A flap valve for a small dry vacuum pump, used alike for inlet and exhaust.

- Port: 6 mm in diameter, in a flat, fine-milled seat.
- An M3 screw holds the flap's root, its axis 19 mm from the port's centre. A stop clamps the root as far as 4 mm from the screw toward the port.
- The pocket round the root is 9.2 mm wide and ends in a half circle, 8.6 mm behind the screw at its farthest. Round the port it has a radius of 6 mm.
- The stops allow a lift of 1.2 mm (inlet) or 1.5 mm (exhaust) at the port's centre. The inlet stop curves away with a radius of 30 mm, the exhaust stop with 5 mm.
- When shut, the flap bears up to 1 bar. It opens and shuts 1,400 times a minute for 4,000 hours, some 340 million times, in clean warm air.
- It must close by itself, in any position.
- 80,000 a year.

Fatigue rules here, so the flap is blanked from hard 301 stainless strip and its edges are polished, because cracks start there.

At 0.1 mm thick it bends easily and still bridges the port: 1.24 × 0.1 MPa × (3/0.1)² = 112 MPa when shut. Wrapped on the inlet stop it sees 190,000 × 0.1/(2 × 30) = 317 MPa, and twice the thickness would double that. The exhaust stop bends more tightly: wrapped on it, the flap would see 190,000 × 0.1/(2 × 5) = 1,900 MPa, above the hard strip's strength of about 1,300 MPa, and would kink or crack. So the exhaust stop's designer is asked for the inlet's 30 mm radius on the face toward the flap, turned through 6.4°, with the stop's reach unchanged. That keeps the lift at the port's centre at 0.19 + 11.7 × tan 6.4° = 1.5 mm, and the flap sees 317 MPa there too; life there must still be tested. The flap is drawn for that stop and isn't to be run on the 5 mm one.

The free length of 19.5 mm gives a natural frequency of about 210 Hz, nine times the pump's 23 Hz, so the flap can follow each stroke and springs shut unaided.

It is 9 mm wide, which leaves 0.1 mm a side in the pocket to aim it and 1.5 mm of overlap round the port. It is 31.5 mm long, with 4 mm corner radii and one 3.2 mm hole. Being flat and symmetrical, it fits either way up.

CAD program (FreeCAD, mm):

```python
"""Reed."""

import FreeCAD as App
import Part
from FreeCAD import Vector

CLEAR = {3: 3.2, 4: 4.5, 5: 5.5, 6: 6.6}
REED_L = 19
REED_W = 9
REED_T = 0.1
REED_CORNER = 4
ROOT_L = 8

tail = ROOT_L / 2 + REED_CORNER
reed = Part.makeBox(tail + REED_L + REED_W / 2, REED_W, REED_T, Vector(-tail, -REED_W / 2, 0))
corners = [e for e in reed.Edges if abs(e.Vertexes[0].Z - e.Vertexes[1].Z) > REED_T / 2]
reed = reed.makeFillet(REED_CORNER, corners)
reed = reed.cut(Part.makeCylinder(CLEAR[3] / 2, REED_T))

result = reed
Part.show(result)
```
